- Left column of a small press. It holds a frame that can be set from 0 to 10 higher by hand.
- Datum: middle of the column's foot; Z up, mm.
- Foot plate: M5 screws from below at 15 front and rear, and 4 mm dowels at 5 front and rear.
- The frame's cheek lies against the inner face, 45 deep. At the lowest setting its top is at z 150 and the frame's top at z 157.
- Two 4 mm dowels stick 4 out of the cheek, 7 in front of centre, at z 113 and z 145. They must guide the frame and set its lowest position.
- An M6 clamp stud passes through on the centre line, at z 126.5 when lowest.
- A rubber-tipped M5 post screws into the rear edge at z 133. It takes up to 110 N if the fixture tips onto its back.
- Press force: 79 N upward. 10 a year.

The column must guide the frame, stop it at the bottom and clamp it anywhere in 10 mm. It is a milled 6061 plate, 45 × 10 × 157 mm. The bumper's 110 N at 133 mm gives 14.6 N m at the foot and only 4 MPa.

A keyway in the inner face, open at the top, lets the frame slide in from above. It is 4.04 mm wide, so the dowels have 0.04 of play, and 4.5 deep for their 4 mm. Its closed end at z 111 carries the lower dowel and sets the lowest position.

The stud's slot is 6.6 mm wide and runs from z 122.9 to 139.5. At the bottom the stud still has 0.6 mm free, so the dowel decides. At the top the slot stops the stud after 10 mm.

Upward, only the clamp's friction holds the frame. At 0.3 N m on a 15 mm knob the M6 stud pulls with about 250 N, which grips with 50 N at a friction of 0.2. That holds the 10 N of a normal stroke, but falls 29 N short of the 79 N of a blocked press: the frame then slips up, at most to the slot's end. So the clamp's designer is asked for a 25 mm knob on the M6 stud, tightened to 0.6 N m. The stud then pulls with about 500 N and grips with 100 N, 21 N more than the blocked press pushes. The slot takes this stud, and nothing on the column is in the knob's way.

The foot has M5 threads 12 mm deep and two reamed dowel holes, and the rear edge an M5 thread for the bumper. A 4.5 mm hole also passes through at z 37.

CAD program (FreeCAD, mm):

```python
"""Upright left. Its top is z = 0, so the foot is at z = -157; the inner face looks along -X and the front edge along +Y."""

import FreeCAD as App
import Part
from FreeCAD import Vector

PITCH = {2: 0.4, 3: 0.5, 4: 0.7, 5: 0.8, 6: 1.0}
CLEAR = {3: 3.4, 4: 4.5, 5: 5.5, 6: 6.6}
LEAD_IN = 0.3
DOWEL_FIT = 0.02
PORTAL_D = 45
PORTAL_H = 163
UPRIGHT_T = 10
SHOE_T = 6
UPRIGHT_SCREWS, UPRIGHT_DOWELS = [(0, -15), (0, 15)], [(0, -5), (0, 5)]
UPRIGHT_THREAD = 12
UPRIGHT_DOWEL_DEPTH = 10
UPRIGHT_H = PORTAL_H - SHOE_T
KNOB_DROP = 30.5
KEY_Y, KEY_DROPS, KEYWAY_W, KEYWAY_DEPTH, SETTING = 7, (12, 44), 4.04, 4.5, 10  # each cheek's dowels run in a keyway
KEYWAY_END = KEY_DROPS[1] - (KEYWAY_W - 4) / 2
UPRIGHT_HOLE = (-9.5, -120)
BUMPER_DROP = 24
BUMPER_THREAD = 9.5


def underside(points, z=0):
    """Points on a face that looks down. Patterns on it are mirrored in y."""
    return [Vector(x, -y, z) for x, y in points]


def slot(centre, spacing, width, depth):
    """An upright slot, cut along +X from its centre point."""
    r, h = width / 2, spacing / 2
    a, b = centre + Vector(0, -r, h), centre + Vector(0, r, h)
    c, d = centre + Vector(0, r, -h), centre + Vector(0, -r, -h)
    top = Part.Arc(a, centre + Vector(0, 0, h + r), b)
    bottom = Part.Arc(c, centre + Vector(0, 0, -h - r), d)
    wire = Part.Wire([
        top.toShape(),
        Part.makeLine(b, c),
        bottom.toShape(),
        Part.makeLine(d, a),
    ])
    return Part.Face(wire).extrude(Vector(depth, 0, 0))


def holes(shape, points, direction, d, depth):
    for p in points:
        shape = shape.cut(Part.makeCylinder(d / 2, depth, p, direction))
    return shape


def tapped(shape, points, direction, d, depth):
    """Blind threads, drilled three pitches deeper."""
    shape = holes(shape, points, direction, d, depth)
    return holes(shape, points, direction, d - PITCH[d], depth + 3 * PITCH[d])


def seats(shape, points, direction, d, depth):
    """H7 holes with a lead-in."""
    shape = holes(shape, points, direction, d, depth)
    for p in points:
        shape = shape.cut(Part.makeCone(d / 2 + LEAD_IN, d / 2, LEAD_IN, p, direction))
    return shape


with_bumper = True

upright = Part.makeBox(UPRIGHT_T, PORTAL_D, UPRIGHT_H, Vector(-UPRIGHT_T / 2, -PORTAL_D / 2, -UPRIGHT_H))
knob_centre = Vector(-UPRIGHT_T / 2, 0, -KNOB_DROP + (SETTING - CLEAR[6] + 6) / 2)
upright = upright.cut(slot(knob_centre, SETTING, CLEAR[6], UPRIGHT_T))
upright = upright.cut(slot(Vector(-UPRIGHT_T / 2, KEY_Y, 0), 2 * KEYWAY_END, KEYWAY_W, KEYWAY_DEPTH))

up = Vector(0, 0, 1)
upright = tapped(upright, underside(UPRIGHT_SCREWS, -UPRIGHT_H), up, 5, UPRIGHT_THREAD)
upright = seats(upright, underside(UPRIGHT_DOWELS, -UPRIGHT_H), up, 4 - DOWEL_FIT, UPRIGHT_DOWEL_DEPTH)
if with_bumper:
    upright = holes(upright, [Vector(-UPRIGHT_T / 2, *UPRIGHT_HOLE)], Vector(1, 0, 0), CLEAR[4], UPRIGHT_T)
    upright = tapped(upright, [Vector(0, -PORTAL_D / 2, -BUMPER_DROP)], Vector(0, 1, 0), 5, BUMPER_THREAD)

result = upright
Part.show(result)
```
